Closes the drive end of a linear module and carries its drive block. Sizes are y from the centre plane, z from the bench.

- Base, inner side: M5 threads at (±68.5, 40) and (±50.5, 7); 4 mm dowels at (±41, 7.5). Only the base may touch the bench.
- Drive block, outer side: M5 threads at (±33, 25) and (±33, 59); dowels at (±33, 42).
- Belt, 45 wide and 2.7 thick, ±1 sideways: runs at z = 57.5 and 26.
- Two buffers, M6 studs 8 long, at (±47, 51): 6.1 kN mean for the pair (70 J in 11.5 mm), outward.
- Side covers reach 7.6 mm past the base's end: tops from y = 40 to 75, up to 8 thick; 1.4 mm skirts down to z = 40.
- Strip clamp on top, z = 75: M4 screws at y = ±27.5, 6 mm from the base.
- The base has an open slot along each side at z = 29.
- Lead grommet, 8 mm hole, at (67, 7), on the left seen from outside.
- 300 a year.

Nearly everything here is a hole or a pocket in one flat piece, so it is milled from 6061-T6 plate.

It is 15 mm thick. That takes 9.5 mm of M6 thread for each buffer stud without breaking through. The buffers push above the base screws; tipping about the lower edge, each upper M5 sees about 3.8 kN.

Each belt run has a round-ended window, 54 x 9 mm, that one cutter can mill. Rebates 8 mm deep take the ends of the side covers with 0.4 mm of gap. The underside stands 0.3 mm above the base's feet, and a 7 mm notch in each edge lies in line with the base's side slot.

For each pair of dowels, one hole is reamed and the other is a short slot pointing at it, so an error in their distance doesn't jam the joint.

The model, in CadQuery:

```python
"""Drive end plate."""

import cadquery as cq

WIDTH = 150
HEIGHT = 75
SIDE = WIDTH / 2
END_T = 15
RELIEF, RELIEF_RAMP, FOOT_Y, OUTER_FOOT_Y = 1, 1.5, (18, 25), 47.5
END_LIFT = 0.3  # the end plates stand clear, so that only the base's milled feet touch the bed
SLOT_Z = 29
WALL_TOP = 67
COVER_START, COVER_R, SKIRT_Z, SKIRT_T = 7, 5, 40, 1.4
COVER_GAP = 0.4
OPENING = 40
NOTCH_D, REBATE_R = 7, 2
END_SCREWS = [(s * y, z) for y, z in ((68.5, 40), (50.5, 7)) for s in (-1, 1)]
END_DOWEL_Y, END_DOWEL_Z = 41, 7.5
WINDOW, WINDOW_Z = (54, 9), 16.5  # a slot in the drive end plate for each run of the belt
LEADS_Y = 67
LEADS_Z = 7
GROMMET_D = 8
BUFFER_Y = 47
BUFFER_Z = 51
AXIS_Z = 42
BLOCK_SCREW_Y, BLOCK_SCREW_Z = 33, 17
CLAMP_SCREW_X = 9
CLAMP_SCREW_Y = 27.5
THREAD = {3: 0.5, 4: 0.7, 5: 0.8, 6: 1}  # pitches
CLEAR = {3: 3.4, 4: 4.5, 5: 5.5, 6: 6.6}  # ISO 273 medium
DOWEL_D, DOWEL_DEPTH, DOWEL_SINK = 4, 6.5, 4.6
DOWEL_SLOT = (0.8, 4.03)  # centres and width
BOTH = (-1, 1)

OUTER = cq.Workplane(cq.Plane(origin=(0, 0, 0), xDir=(0, -1, 0), normal=(-1, 0, 0)))  # local x is -y
INNER = cq.Workplane("YZ", origin=(END_T, 0, 0))
TOP = cq.Workplane("XY", origin=(0, 0, HEIGHT))


def tap(part, face, points, d, depth):
    """Tapped holes, with the core drilled two pitches deeper."""
    pitch = THREAD[d]
    return (
        part.copyWorkplane(face)
        .pushPoints(points).hole(d, depth)
        .pushPoints(points).hole(d - pitch, depth + 2 * pitch)
    )


def hole_and_slot(part, face, hole, slot):
    """Seats for two dowels: a reamed hole, and a slot that points at it and takes up the error in their distance."""
    centres, width = DOWEL_SLOT
    lead_in = (DOWEL_SINK - DOWEL_D) / 2
    wide = width + 2 * lead_in
    return (
        part.copyWorkplane(face)
        .pushPoints([hole]).cskHole(DOWEL_D, DOWEL_SINK, 90, depth=DOWEL_DEPTH)
        .pushPoints([hole]).hole(DOWEL_D - 0.2, DOWEL_DEPTH + 1)
        .pushPoints([slot]).slot2D(centres + width, width).cutBlind(-DOWEL_DEPTH)
        .pushPoints([slot]).slot2D(centres + wide, wide).cutBlind(-lead_in, taper=45)
    )


def mirrored(half):
    """A whole outline from its +y half."""
    return half + [(-y, z) for y, z in reversed(half)]


def underside(z=0):
    """The feet and reliefs that base and end plates share; z is the level of the feet."""
    back = RELIEF_RAMP * z / RELIEF
    return [(FOOT_Y[0] - RELIEF_RAMP, RELIEF), (FOOT_Y[0] - back, z), (FOOT_Y[1] + back, z), (FOOT_Y[1] + RELIEF_RAMP, RELIEF),
            (OUTER_FOOT_Y - RELIEF_RAMP, RELIEF), (OUTER_FOOT_Y - back, z), (SIDE, z)]


def rebate_edge():
    skirt, lip, under, low = SIDE - SKIRT_T - COVER_GAP, OPENING - COVER_GAP, WALL_TOP - COVER_GAP, SKIRT_Z - REBATE_R
    return [(lip, HEIGHT + 5), (lip, under), (skirt, under), (skirt, low), (SIDE + 5, low)]


def end_plate():
    """What both end plates share: x = 0 is the outer face, and the side covers lie in the rebates."""
    plate = (
        cq.Workplane("YZ")
        .polyline(mirrored(underside(END_LIFT) + [(SIDE, HEIGHT)])).close()
        .extrude(END_T)
        .edges("|X and >Z").fillet(COVER_R)
    )
    notches = (
        cq.Workplane("YZ")
        .pushPoints([(s * SIDE, SLOT_Z) for s in BOTH])
        .circle(NOTCH_D / 2)  # in line with the base's side slot
        .extrude(END_T)
    )
    rebate = (
        cq.Workplane("YZ", origin=(COVER_START, 0, 0))
        .polyline(rebate_edge() + [(SIDE + 5, HEIGHT + 5)]).close()
        .extrude(END_T)
        .edges("|X").fillet(REBATE_R)  # round corners
    )
    plate = plate.cut(notches).cut(rebate).cut(rebate.mirror("XZ"))

    plate = plate.copyWorkplane(OUTER).pushPoints(END_SCREWS).cboreHole(CLEAR[5], 10, 5.8)
    plate = tap(plate, TOP, [(CLAMP_SCREW_X, s * CLAMP_SCREW_Y) for s in BOTH], 4, 8)
    plate = tap(plate, INNER, [(s * BUFFER_Y, BUFFER_Z) for s in BOTH], 6, 9.5)
    return hole_and_slot(plate, INNER, (-END_DOWEL_Y, END_DOWEL_Z), (END_DOWEL_Y, END_DOWEL_Z))


windows = (
    cq.Workplane("YZ")
    .pushPoints([(0, AXIS_Z + s * WINDOW_Z) for s in BOTH])
    .slot2D(*WINDOW)
    .extrude(END_T)
)
plate = (
    end_plate()
    .cut(windows)
    .copyWorkplane(INNER)
    .pushPoints([(i * BLOCK_SCREW_Y, AXIS_Z + j * BLOCK_SCREW_Z) for i in BOTH for j in BOTH])
    .cboreHole(CLEAR[5], 9.5, 5.5)
    .pushPoints([(LEADS_Y, LEADS_Z)])
    .hole(GROMMET_D)
)
plate = hole_and_slot(plate, OUTER, (BLOCK_SCREW_Y, AXIS_Z), (-BLOCK_SCREW_Y, AXIS_Z))

result = plate
```
